- A fixed axle for a small roller in a robot's wheel.
- It spans two sheet-metal tabs, 2 mm thick, whose facing sides are 43 mm apart. Each tab has a 3.4 mm hole on the axle's line.
- The roller turns on it in two oiled bronze bushes, bore 5 mm, 6 mm long, one at each end. It measures 42.6 mm over the bushes.
- Drawing the tabs tight must never pinch the roller.
- Load: 90 N across, at times all on one bush; 33 N along the axle.
- Indoor floors, with dust and the odd damp patch.
- 3,000 a year.

If the axle itself keeps the tabs apart, no amount of tightening can squeeze the roller. So it is a plain pin 43 mm long with square ends, tapped M3 at both, and the roller keeps 0.4 mm of play.

It must slide in oiled bronze and not rust, so I turn it from 303 stainless and grind it centreless to 4.96 mm. That gives 0.04 mm of clearance in the bushes. The plain outline, with only 0.3 mm chamfers, suits grinding straight through, which helps at 3,000 a year.

The threads are 7 mm deep, enough for a screw that enters 6 mm. They also make the weakest section. With 90 N on one bush, about 3 mm from the tab, the bending there is 266 N·mm over 10.4 mm³, or 26 N/mm².

The part in FreeCAD (millimetres):

```python
"""Roller axle. Holds the two tabs apart, so that its screws cannot pinch the roller"""

import FreeCAD as App
import Part
from FreeCAD import Vector

CORE = {3: 2.5, 4: 3.3, 5: 4.2}
PITCH = {2: 0.4, 3: 0.5, 4: 0.7, 5: 0.8, 8: 1.25}
ROLLER_AXLE_D, ROLLER_AXLE_L, ROLLER_AXLE_TAP = 4.96, 43, 7  # 0.4 of end play
SEAT_LEAD_IN = 0.3


def tapped_hole(thread, depth):
    """A blind tapped hole down from z = 0, drilled three pitches deeper than its thread."""
    drilled = depth + 3 * PITCH[thread]
    hole = Part.makeCylinder(thread / 2, depth, Vector(0, 0, -depth))
    core = Part.makeCylinder(CORE[thread] / 2, drilled, Vector(0, 0, -drilled))
    return hole.fuse(core).removeSplitter()


axle = Part.makeCylinder(ROLLER_AXLE_D / 2, ROLLER_AXLE_L, Vector(0, 0, -ROLLER_AXLE_L / 2))
axle = axle.makeChamfer(SEAT_LEAD_IN, [e for e in axle.Edges if isinstance(e.Curve, Part.Circle)])
top_hole = tapped_hole(3, ROLLER_AXLE_TAP).translated(Vector(0, 0, ROLLER_AXLE_L / 2))
bottom_hole = top_hole.rotated(Vector(0, 0, 0), Vector(1, 0, 0), 180)
axle = axle.cut(top_hole).cut(bottom_hole)

result = axle
Part.show(result)
```
